- An intermediate gear, the same in all five drives of a robot vacuum cleaner: 150,000 a year.
- Turns on a fixed steel pin of 2 mm, between faces 6.9 mm apart. The case leaves 23.6 mm across.
- Datum: its end face on the input side.
- Driven at 0 to 3 mm by a pinion of 12 teeth, module 0.6, shift +0.3, at 14.4 mm between centres. The pinion is nylon in the two wheel drives, acetal in the three brush drives.
- Drives, at 3.6 to 6.6 mm, a nylon wheel of module 0.7, shift −0.3: 36 teeth at 16.8 mm, or 30 teeth at 14.7 mm. Pressure angle 20 degrees.
- Worst load: the main brush jams at 0.14 N m, two turns of this gear (25:12) to one of the brush, so 0.067 N m here. Up to 2,600 rpm.
- Greased once, for 1,100 hours.

The centre distances settle the teeth: 36 of module 0.6 on the input, 12 of module 0.7 on the output. Both sit on one moulding, so the torque passes through solid plastic and not through a joint.

Twelve teeth would be undercut at 20 degrees. A shift of +0.3 avoids that and thickens their roots; the large wheel takes −0.3 to suit its pinion and keep the standard distance.

At the jam a pinion tooth carries 0.067 / 0.0042 = 16 N, and its root 16 / (3 × 0.7 × 0.32) = 24 MPa, which acetal stands. It also runs well against the nylon wheel. In the brush drives, though, the pinion that turns it is acetal too, and that pair wears faster. The load there is small, 0.067 / 0.0108 = 6 N at the jam, but whether the one greasing lasts 1,100 hours must be tried on the main brush's drive, the fastest; if the teeth wear, that pinion has to be nylon.

The wheel is 3 mm wide and the pinion 3.6, so the next wheel clears the large one by 0.6. Overall 6.6 mm leaves 0.3 of end play. The bore is 2.15 mm, free on the pin. Everything draws one way out of the mould, with the gate on the wheel's face.

CAD program (CadQuery, mm):

```python
"""Second gear."""

import math
import cadquery as cq

BACKLASH = 0.16
FACE = 3
STACK = 6.6
SECOND_WHEEL = (36, 0.6, -0.3)
PINION_7 = (12, 0.7, 0.3)
PIN_D = 2


def polar(r, angle):
    return r * math.cos(math.radians(angle)), r * math.sin(math.radians(angle))


def tip(gear):
    return gear[1] * (gear[0] / 2 + 1 + gear[2])


def teeth(gear):
    """An involute spur gear of 20 degrees with fully rounded roots, and a tooth on +x."""
    count, module, shift = gear
    pressure = math.radians(20)
    pitch, top = module * count / 2, tip(gear)
    base, root = pitch * math.cos(pressure), top - 2.25 * module
    half = (module * (math.pi / 2 + 2 * shift * math.tan(pressure)) - BACKLASH / 2) / (2 * pitch) + math.tan(pressure) - pressure
    low = max(base, root + module / 2)
    flank = []
    for r in (low, (low + top) / 2, top):
        a = math.acos(base / r)
        flank.append((r, math.degrees(half - math.tan(a) + a)))
    outline = cq.Workplane("XY").moveTo(*polar(low, -flank[0][1]))
    for k in range(count):
        up, down = ([polar(r, k * 360 / count + way * a) for r, a in flank] for way in (-1, 1))
        outline = (
            outline.threePointArc(up[1], up[2])
            .lineTo(*down[2])
            .threePointArc(down[1], down[0])
            .threePointArc(polar(root, (k + 0.5) * 360 / count), polar(low, (k + 1) * 360 / count - flank[0][1]))
        )
    return outline.close()


def cluster(wheel, small, high=STACK):
    pinion = teeth(small).extrude(high - FACE).translate((0, 0, FACE))
    bore = cq.Workplane("XY").circle((PIN_D + 0.15) / 2).extrude(high)
    return teeth(wheel).extrude(FACE).union(pinion).cut(bore)


def make_second_gear():
    return cluster(SECOND_WHEEL, PINION_7)


result = make_second_gear()
```
